Inside a robot's balancer, a rod pulls this disc forward to compress two nested coil springs.

- Datum: the plane on which both springs stand.
- Outer spring: 230 mm outside, 188 inside. Inner spring: 176 mm outside, 144 inside. Diameters vary by ±2.2 mm. The springs must stay centred and never touch each other.
- The rod is 50.8 mm across, with an M20 thread 40 mm deep in its end, which lies 6 mm behind the datum.
- The housing's bore is 240 mm, as cast; its rear wall, with a 90 mm hole in the middle, is 33 mm behind the datum with the arm upright, and 30 mm at the nearest as the arm swings. The disc must not rub, and air must pass it.
- Six jack screws on a 200 mm circle push on its back during assembly.
- Spring force: 8 to 20 kN, at every arm movement.
- One per robot, 200 robots a year.

The disc is turned from a sawn C45 blank, 232 mm across, which supports the outer spring and still clears the rough bore by 4 mm, enough for the air. Its flat ends at 230 mm, so the widest spring, pushed aside, overhangs it by up to 4 mm of its 21 mm wire; the middle of the wire still stands well inside.

A rib 16 mm high stands between the springs, 185 mm outside and 179 inside. Each spring has 3 mm of play on it, more than the 2.2 mm by which coils stray, so one rib centres both and keeps them apart.

The rod's end sits in a recess 50.9 mm across and 6 mm deep, which centres it. An M20 screw from behind carries the pull: 20 kN on 245 mm² is 82 MPa.

At 22 mm thick, with 16 mm left under the recess, the disc sees about 520 N m across its diameter, or some 33 MPa on average. The stress peaks at the screw's hole: a plate 16 mm thick all over would see some 210 MPa there, under the 275 MPa at which C45 bar of this size yields. From 8 to 20 kN that swings by 63 MPa either way, which C45 endures. The 22 mm leave 11 mm to the rear wall with the arm upright and 8 mm at the nearest, and the wall's hole takes the screw's 20 mm head. The back is plain, so the jack screws can bear anywhere on their circle.

The part in CadQuery (millimetres):

```python
"""Piston. Its back lies on z = 0 and +z looks forward; the brief's datum, on which the springs stand, is z = 22."""

import cadquery as cq

CLEAR = {3: 3.4, 4: 4.5, 5: 5.5, 6: 6.6, 8: 9, 10: 11, 12: 13.5, 16: 17.5, 20: 22}

SPRING_RIB = (185, 179, 16)  # outside, inside, height: it stands between the two springs, and centres both with play for their coiling tolerance
ROD_D = 50.8

edge = 1  # chamfer on every edge that stands out
datum = 22
seat = 16  # floor of the rod's recess
top = datum + SPRING_RIB[2]

outer = 232 / 2
rib_outer, rib_inner = SPRING_RIB[0] / 2, SPRING_RIB[1] / 2
recess = (ROD_D + 0.1) / 2
bore = CLEAR[20] / 2

result = (
    cq.Workplane("XZ")
    .polyline([
        # outside, from the back up
        (outer - edge, 0),
        (outer, edge),
        (outer, datum - edge),
        (outer - edge, datum),
        (rib_outer, datum),
        (rib_outer, top - edge),
        (rib_outer - edge, top),
        # bore, from the front down
        (rib_inner + edge, top),
        (rib_inner, top - edge),
        (rib_inner, datum),
        (recess + edge, datum),
        (recess, datum - edge),
        (recess, seat),
        (bore + edge, seat),
        (bore, seat - edge),
        (bore, edge),
        (bore + edge, 0),
    ])
    .close()
    .revolve(360, (0, 0, 0), (0, 1, 0))
)
```
